In a robot's wrist, a flat cable feeds a motor through the middle of a joint. A cable drum plugs onto the motor's side; this piece holds the drum to the wrist. Heights are from the motor's side, outward.

- It sits in a Ø34.5 bore in the wrist, whose wall reaches from 2 to 9 mm. Below that is the motor's room.
- From 8 mm on, a fixed sleeve with a Ø20 bore surrounds it while the wrist turns by ±130°.
- The motor's socket, Ø9 and 6 mm high, stands in the middle. It must slide out forward with the motor while this piece stays.
- The drum's stem is Ø15.7. Its springy barb is Ø16.8 at 4.4 mm and slopes back to the stem at 4.9 mm. Its shoulder rests at 21 mm.
- The stem has a 3 mm slit, 45° below forward, by which it must be kept from turning.
- Only light cable forces; dry and closed in.
- 300 a year.

The shape has an inner ledge, a key and a side opening, the forces are slight, and 300 a year pays for no mould. Powder-printed PA12 suits all of that.

A Ø34.2 flange, 7 mm high, is glued into the wrist's bore over its upper 5.5 mm, with 0.15 mm all round for adhesive. It ends 0.5 mm short of the fixed sleeve. Above it a Ø18.6 stem runs up to 21 mm with 0.7 mm of air inside the sleeve.

The bore is Ø16. Below 5 mm it widens to Ø18, and this ledge catches the drum's barb. The barb's slope meets the ledge's edge, so with the drum centred and its shoulder on the bush's end, 0.24 mm of play is left.

A key 2.4 mm wide stands 1.5 mm into the bore, 45° below forward, and enters the drum's slit.

The flange is cut open toward the front, 14 mm wide. The socket slides out through it with 2.5 mm on each side and 1.5 mm above.

The flange's underside is at 0.5 mm, so that the motor slides out clear of it. At 0 mm the motor would rub along it, and a flange slightly over size would jam it. A powder print can be 0.3 mm out, which still leaves 0.2 mm of air. The bush is glued in before the motor, with the flange's top 1.5 mm inside the bore's outer end.

CAD program (build123d, mm):

```python
"""Cable bush. It stands just off the side of motor 6, which is z = 0. Its flange is open toward the nose, so that the motor slides out with its socket."""

from build123d import *

GAP = 0.3     # lead-in at the bore's mouth, on the radius
BOND = 0.1    # for the adhesive: three times this comes off the flange's diameter, 0.15 mm all round
LEAD = 0.5    # lead-in chamfer
MOTOR_AIR = 0.5  # under the flange, so that the motor slides out clear of it


def on_z(z, x=0, y=0):
    return Plane((x, y, z), (1, 0, 0), (0, 0, 1))


BUSH_D, BUSH_WAY, BUSH_L, BUSH_FLANGE, BUSH_BARB_Z = 18.6, 16, 21, 7.5, 5  # glued in the wrist; the drum's stem snaps into it
DRUM_SLIT = 3
DRUM_PLAY = 0.3
DRIVER_WAY, LEAD_WAY = 34.5, (8.5, 14)  # the groove, from the nose, along which motor 6's socket slides in: depth beside the motor, and width


def outline(points, plane=Plane.XY):
    """A sketch through corners (u, v) or (u, v, radius)."""
    with BuildSketch(plane) as sketch:
        Polygon(*[p[:2] for p in points], align=None)
        for p in points:
            if len(p) > 2:
                fillet(sketch.vertices().sort_by_distance((p[0], p[1], 0))[0], p[2])
    return sketch.sketch


def rounded(plane, w, h, r):
    """A sketch of a rounded rectangle, a slot or a circle."""
    with BuildSketch(plane) as sketch:
        if w == h == 2 * r:
            Circle(r)
        elif min(w, h) == 2 * r:
            SlotOverall(max(w, h), 2 * r, rotation=0 if w > h else 90)
        else:
            RectangleRounded(w, h, r)
    return sketch.sketch


def turned(profile, at=Plane.XY, mode=Mode.ADD):
    """Revolves corners (radius, height) about the plane's normal."""
    return revolve(outline(profile, Plane(at.origin, at.x_dir, -at.y_dir)), Axis(at.origin, at.z_dir), mode=mode)


def block(plane, w, h, r, height, mode=Mode.ADD, taper=0):
    return extrude(rounded(plane, w, h, r), height, taper=taper, mode=mode)


DRUM_TURN = -45  # where the slit and its key lie, from the wrist's nose

flange, r, way = (DRIVER_WAY - 3 * BOND) / 2, BUSH_D / 2, BUSH_WAY / 2
with BuildPart() as bush:
    turned([(way + 1, MOTOR_AIR), (flange - LEAD, MOTOR_AIR), (flange, MOTOR_AIR + LEAD), (flange, BUSH_FLANGE), (r, BUSH_FLANGE), (r, BUSH_L), (way + GAP, BUSH_L), (way, BUSH_L - 1), (way, BUSH_BARB_Z), (way + 1, BUSH_BARB_Z)])
    block(on_z(0, flange), 2 * flange, LEAD_WAY[1], 1, BUSH_FLANGE, Mode.SUBTRACT)
    with BuildSketch(on_z(BUSH_FLANGE).rotated((0, 0, DRUM_TURN))), Locations((way - 0.5, 0)):
        Rectangle(2, DRUM_SLIT - 2 * DRUM_PLAY)
    extrude(amount=BUSH_L - BUSH_FLANGE - 1)

result = bush.part
```
